To find its reference angle, a robot's turning column lowers a pointed gauge pin, 3 mm thick, onto a fixed mark. The pin sinks deepest exactly there. Design the fixed mark.

1. It stands on the cast base, on a machined seat with a 20 mm reamed bore. The bore breaks through the sloping wall below, after 24 mm on the side toward the column's axis and 36 mm on the far side. The seat is the datum for heights.
2. The mark lies 207 mm up, 370 mm from the column's axis.
3. A sheet cover, from 200 to 202 mm up, is lowered over it afterwards. The cover has a 20 mm hole here and must not touch the mark.
4. The column's rim sweeps past at 213 mm, and the point of the gauge pin, when sprung back, at 207.5 mm.
5. Only the gauge's light spring force acts on it, but it must never shift.
6. Ten a year.

The mark has to stay put while the sheet cover around it may move, so it stands on the base alone. It is a post turned from C45 steel.

A shank 24 mm long, 0.06 mm over the bore's 20 mm, is pressed in until the 28 mm body sits on the machined face. That shoulder sets the height. The stout body keeps the 207 mm post stiff.

The top 15 mm narrows to 14 mm, which leaves 3 mm all round in the cover's hole. The shoulder below it stays 8 mm under the sheet. The post ends 6 mm below the sweeping rim, but only 0.5 mm below the point of the sprung-back pin, so its 207 mm must be held within 0.1 mm.

Across the top a mill cuts a 90° V, 4 mm wide and 2 mm deep. It runs toward the column's axis, so a small radial error of the pin doesn't change the reading. Blackening protects the steel without building up on the notch.

The part in build123d (millimetres):

```python
"""Notch post. z = 0 is its top, and the seat on the base lies at z = -207; x points away from the column's axis."""

import math
from build123d import *

HERE = Location()


def polar(r, angle):
    return r * math.cos(math.radians(angle)), r * math.sin(math.radians(angle))


def spaced(count, first=None):
    return [(180 / count if first is None else first) + 360 * k / count for k in range(count)]


def circle_of(at, d, angles, z=0):
    return [at * Pos(*polar(d / 2, a), z) for a in angles]


def both(v):
    return -v, v


LIMITS = {"A1": (-275, 95), "A2": (-56, 90), "A3": (-209, 65), "A4": (-350, 350), "A5": (-125, 125), "A6": (-350, 350)}
SHRINK_FIT = 0.02
GAUGE_REACH = 22
GAUGE_NOTCH = 4
BASE_PIN = 20
DRUM_TOP = 323
DRUM_SHEET = 2
DRUM_POST, DRUM_CIRCLE = 200, 740
DRUM_POSTS = circle_of(HERE, DRUM_CIRCLE, spaced(4), DRUM_TOP - DRUM_SHEET - DRUM_POST)
RIM_Z = (334, 350)
A1_GAUGE = Rot(0, 0, 200) * Pos(DRUM_CIRCLE / 2, 0, RIM_Z[1])
NOTCH_AT = Rot(0, 0, sum(LIMITS["A1"]) / 2) * A1_GAUGE * Pos(0, 0, -GAUGE_REACH)
NOTCH_POST = (28, round(NOTCH_AT.position.Z - DRUM_POSTS[0].position.Z))
NOTCH_SHANK = (BASE_PIN, 24)
NOTCH_HEAD = (14, 15)
CUT = Mode.SUBTRACT


def outline(points):
    """A flat face through corners (x, y) or (x, y, radius)."""
    face = Face(Wire.make_polygon([p[:2] for p in points]))
    for x, y, r in (p for p in points if len(p) > 2):
        face = face.fillet_2d(r, [face.vertices().sort_by_distance((x, y, 0))[0]])
    return face if face.normal_at().Z > 0 else -face


def each(solid, at, mode):
    add([solid.moved(place) for place in (at if isinstance(at, list) else [at])], mode=mode)


def pad(face, z0, z1, at=HERE, mode=Mode.ADD):
    """Extrudes a flat face from z0 to z1, at one place or several."""
    each(Solid.extrude(face.moved(Pos(0, 0, z0)), (0, 0, z1 - z0)), at, mode)


def turned(profile, at=HERE, mode=Mode.ADD):
    """Revolves a profile of (r, z) or (r, z, radius) about z."""
    each(Solid.revolve(outline(profile).moved(Plane.XZ.location), 360, Axis.Z), at, mode)


def gauge_notch(length, at):
    """A V-notch in the face z = 0, along x."""
    pad(outline([(-GAUGE_NOTCH / 2, 0), (0, -GAUGE_NOTCH / 2), (GAUGE_NOTCH / 2, 0)]), *both(length / 2), at * Plane.YZ.location, CUT)


def shaft_profile(*steps, edge=0.5):
    """(r, z) along a turned outside: z, d, z, d ... z, with its two ends chamfered."""
    points = [(d / 2, z) for z0, d, z1 in zip(steps[::2], steps[1::2], steps[2::2]) for z in (z0, z1)]
    (r0, z0), (r1, z1) = points[0], points[-1]
    return [(r0 - edge, z0), (r0, z0 + edge), *points[1:-1], (r1, z1 - edge), (r1 - edge, z1)]


def shaft(profile, bore=0):
    turned([(bore / 2, profile[0][1]), *profile, (bore / 2, profile[-1][1])])


NOTCH_PROFILE = shaft_profile(-NOTCH_POST[1] - NOTCH_SHANK[1], NOTCH_SHANK[0] + 3 * SHRINK_FIT, -NOTCH_POST[1], NOTCH_POST[0], -NOTCH_HEAD[1], NOTCH_HEAD[0], 0, edge=1)

with BuildPart() as post:
    shaft(NOTCH_PROFILE)
    gauge_notch(NOTCH_HEAD[0], HERE)

result = post.part
```
